A small lid, 118 by 268 mm with 8 mm corner radii, closes a service opening in the top of a robot's electronics box and must keep rain out each time it is refitted. The opening is centred under it and measures 86 by 236 mm with 10 mm corners. Six M4 screws hold the lid, in two rows 102 mm apart, at the middle and 126 mm to each side; on each sits a steel washer, 8 mm across and 2 mm thick, that sets the gap between lid and box. The seal stays on the lid when it comes off. We make 30 robots a year.

With the gap fixed at 2 mm by the washers, the seal should be soft and a little thicker. I use closed-cell foam 3 mm thick: the screws squeeze it by a third and then stop on metal, so nobody can crush it by overtightening.

The frame fills the whole overlap of lid and box, 16 mm wide all round. That gives the largest area for glue on the lid. The screws run down the middle of this band, through 8.5 mm holes that clear the washers, so 3.75 mm of foam is left on each side and the seal is unbroken between every screw and the opening. The foam can't stop water that runs down a screw, though: the screws go through the box's top into open nuts. So their threads get fresh thread lock each time the lid is refitted, which seals them too.

It is cut in one piece by laser, so there are no joints at the corners. At 30 a year a punching die wouldn't pay.

The model, in CadQuery:

```python
"""Service gasket, drawn unsqueezed. z = 0 is the top of the box and z = 2 the lid's underside; the middle of the opening is at x = 330, y = 0."""

import cadquery as cq

FOAM_T = 3
GASKET_T = 2
SERVICE_XS, SERVICE_Y, SERVICE_LAP, SMALL_STOP_D = (287, 373), 118, 16, 8  # the opening's ends in x and half its length in y; the overlap of lid and box; the washers' diameter
SERVICE_SCREWS = [(x, k * (SERVICE_Y + SERVICE_LAP / 2)) for x in (SERVICE_XS[0] - SERVICE_LAP / 2, SERVICE_XS[1] + SERVICE_LAP / 2) for k in (-1, 0, 1)]


def slab(width, length, radius):
    """A block of foam with rounded corners, centred on the opening."""
    return (
        cq.Workplane("XY", origin=(sum(SERVICE_XS) / 2, 0, GASKET_T - FOAM_T))
        .rect(width, length)
        .extrude(FOAM_T)
        .edges("|Z")
        .fillet(radius)
    )


SERVICE_WIDTH = SERVICE_XS[1] - SERVICE_XS[0]

opening = slab(SERVICE_WIDTH, 2 * SERVICE_Y, 10)
holes = (
    cq.Workplane("XY", origin=(0, 0, GASKET_T - FOAM_T))
    .pushPoints(SERVICE_SCREWS)
    .circle((SMALL_STOP_D + 0.5) / 2)
    .extrude(FOAM_T)
)

frame = (
    slab(SERVICE_WIDTH + 2 * SERVICE_LAP, 2 * (SERVICE_Y + SERVICE_LAP), 8)
    .cut(opening)
    .cut(holes)
)

result = frame
```
